One loose conductor forms the star point of a 6 kV transformer winding and, by its position, selects the number of turns. An electrician moves it between three rows of studs, by hand and with the supply off.

Each row has three M10 studs in line, 50 mm apart. Every stud has a square brass collar, 20 mm across, whose top stands 3 mm above the insulating board; the link is clamped there by a nut and washer. Above the collar 17 mm of stud is available, of which nut and washer take 10 mm. The next row is 40 mm away, with collars of the same size, and differs by some 170 V.

At the lowest tap the current is 315,000 / (1.73 × 5,700) = 32 A. The link must pass through a 170 mm square opening. It works in hot, dry air inside a closed tank. We need 300 a year.

Three studs in a straight row need only a flat strip with three holes. I cut it by laser from 3 mm copper sheet, and deburr it because it is handled.

The strip is 25 mm wide and 125 mm long. It overlaps the 20 mm collars by 2.5 mm on each side, and leaves 17.5 mm to the collars of the next row. It passes through the hatch opening lying flat.

Current doesn't decide the section. At a hole, 14 × 3 = 42 mm² remains, and 32 A makes 0.8 A/mm². With 3 mm of link, 4 mm of thread still shows above the nut.

The holes are 11 mm for 10 mm studs. That play takes up small errors in the studs' spacing, so the link drops onto any row without force. The corners are rounded to 10 mm. The shape is symmetrical, so it fits either way round and either side up.

CAD program (build123d, mm):

```python
"""Tap link. Joins like taps of the three coils into the star point."""

from build123d import *

LINK_T = 3
TAP_PITCH = 50
TAP_LINK_W = 25
TAP_CORNER_R = 10
CLEAR = {4: 4.5, 5: 5.5, 8: 9, 10: 11, 12: 14, 16: 18}
ON = (Align.CENTER, Align.CENTER, Align.MIN)


def centred(count, pitch):
    return [(k - (count - 1) / 2) * pitch for k in range(count)]


length = TAP_LINK_W
width = 2 * TAP_PITCH + TAP_LINK_W
thickness = LINK_T
holes = [(0, y) for y in centred(3, TAP_PITCH)]
d = CLEAR[10]
corner = TAP_CORNER_R

with BuildPart() as piece:
    Box(length, width, thickness, align=ON)
    if corner:
        fillet(piece.edges().filter_by(Axis.Z), corner)
    if holes:
        with Locations(*holes):
            Hole(d / 2)

result = piece.part
```
